- Sits in the top of a pool cleaner's body. It guides an inner pipe home, seals the body, and carries a turning outer pipe.
- Datum: the body's end face, up positive. Socket below it: 60 mm bore, 18 mm deep. A nut presses down at height 2.5, between 62 and 65.6 mm diameter, and its bore round the piece that it clamps is 65.6 mm. Above that the nut's inside narrows from 61.8 mm at 3.5 to 48.6 mm at 13.
- A PTFE washer, 37 x 47 x 1 mm, lies at height 10.5. The outer pipe's flange turns on it with 100 N.
- The inner pipe, 29 mm, comes from below at any angle, up to 12 mm off centre. Its pips are 33.5 mm across. Two stops on it rise to -1.5 at 42 mm diameter and to 4.0 at 34 mm, and push up with 46 N.
- Suction 0.8 bar; chlorine.
- 50,000 a year.

Nobody can see the pipe's tip as it goes in, so the underside is a funnel. Its mouth is 56 mm, which catches a 29 mm tip up to 13.5 mm off centre, and it is round, so the angle doesn't matter. It narrows over 15 mm to a bore of 34 mm, which gives the pips 0.25 mm a side. The stops meet its slope after 1 mm.

A flange 65.2 mm across and 2.5 mm thick is clamped under the nut. The skirt below reaches 10 mm into the socket and carries a 56 x 2 mm O-ring, squeezed by about a fifth.

On top, a ring carries the PTFE washer and a 36.5 mm spigot centres it. The ring bears on about 290 mm², so 100 N makes 0.35 MPa.

Acetal keeps its size in water and lets the pipe slide in. It must be the copolymer, because chlorine attacks the homopolymer sooner. The piece is injection moulded, with walls near 3 mm and two slides for the O-ring groove.

The model, in CadQuery:

```python
"""Pipe locator. Clamped on the body's end. Its funnel finds the inner pipe's tip, whichever way round that comes, and its top carries the swivel"""

import math
import cadquery as cq

DRAFT = 1                   # on faces that a mould half leaves
PLAY = 0.25                 # a side, on running fits
SNUG = 0.1                  # a side, on locating fits
END_PLAY = 0.5              # along an axis, where several pieces' tolerances add up
LEAD_IN = 0.6
BREAK = 0.3                 # lead-in on thin walls
SINK = 1                    # half the width of the floor of the hollow inside the skirt
BODY_END_AT, SOCKET_R = 266, 30                             # takes the locator
LOCATOR_R, LOCATOR_T, LOCATOR_SKIRT, LOCATOR_WALL, LOCATOR_BORE_R, BEARING_R = 32.6, 2.5, 10, 3, 17, 21
FUNNEL_R, FUNNEL_L = 28, 15
ORING_CORD = 2
ORING_GROOVE = 2.8
ORING_SQUEEZE = 0.4
SWIVEL_T = 3
WASHER_T = 2
SEAL_BORE = 37
SEAL_T = 1
THRUST_AT = 283
ORING_AT = BODY_END_AT - LOCATOR_SKIRT / 2
FUNNEL_AT = BODY_END_AT - LOCATOR_SKIRT
WASHER_AT = THRUST_AT - END_PLAY - WASHER_T
PIPE_AT = WASHER_AT - SWIVEL_T
SEAL_AT = PIPE_AT - SEAL_T


def lean(length, angle=DRAFT):
    return length * math.tan(math.radians(angle))


def funnel_at(radius):
    """The station at which the locator's funnel has narrowed to a radius. Stations (_AT) run up the body's tube, whose end is at 266."""
    return FUNNEL_AT + FUNNEL_L * (FUNNEL_R - radius) / (FUNNEL_R - LOCATOR_BORE_R)


skirt, root, bore = SOCKET_R - 2 * SNUG, SOCKET_R - ORING_CORD + ORING_SQUEEZE, LOCATOR_BORE_R
low, high = (ORING_AT - BODY_END_AT + side * ORING_GROOVE / 2 for side in (-1, 1))
seat, spigot, taper = SEAL_AT - BODY_END_AT, SEAL_BORE / 2 - PLAY, lean(LOCATOR_SKIRT)
back = [(r, funnel_at(r - LOCATOR_WALL) - BODY_END_AT) for r in (skirt - LOCATOR_WALL - 2 * SINK, BEARING_R)]
locator = (
    cq.Workplane("XZ")
    .polyline([(bore + SNUG, FUNNEL_L - LOCATOR_SKIRT), (FUNNEL_R, -LOCATOR_SKIRT), (skirt - LEAD_IN, -LOCATOR_SKIRT),
               (skirt, LEAD_IN - LOCATOR_SKIRT), (skirt, low), (root, low), (root, high), (skirt, high), (skirt, 0), (LOCATOR_R, 0), (LOCATOR_R, LOCATOR_T),
               (skirt - LOCATOR_WALL, LOCATOR_T), (skirt - LOCATOR_WALL - taper, back[0][1]), *back, (BEARING_R - taper, seat),
               (spigot, seat), (spigot - SNUG, seat + SEAL_T), (bore + BREAK, seat + SEAL_T), (bore, seat + SEAL_T - BREAK)])
    .close()
    .revolve(360, (0, 0, 0), (0, 1, 0))
)

result = locator
```
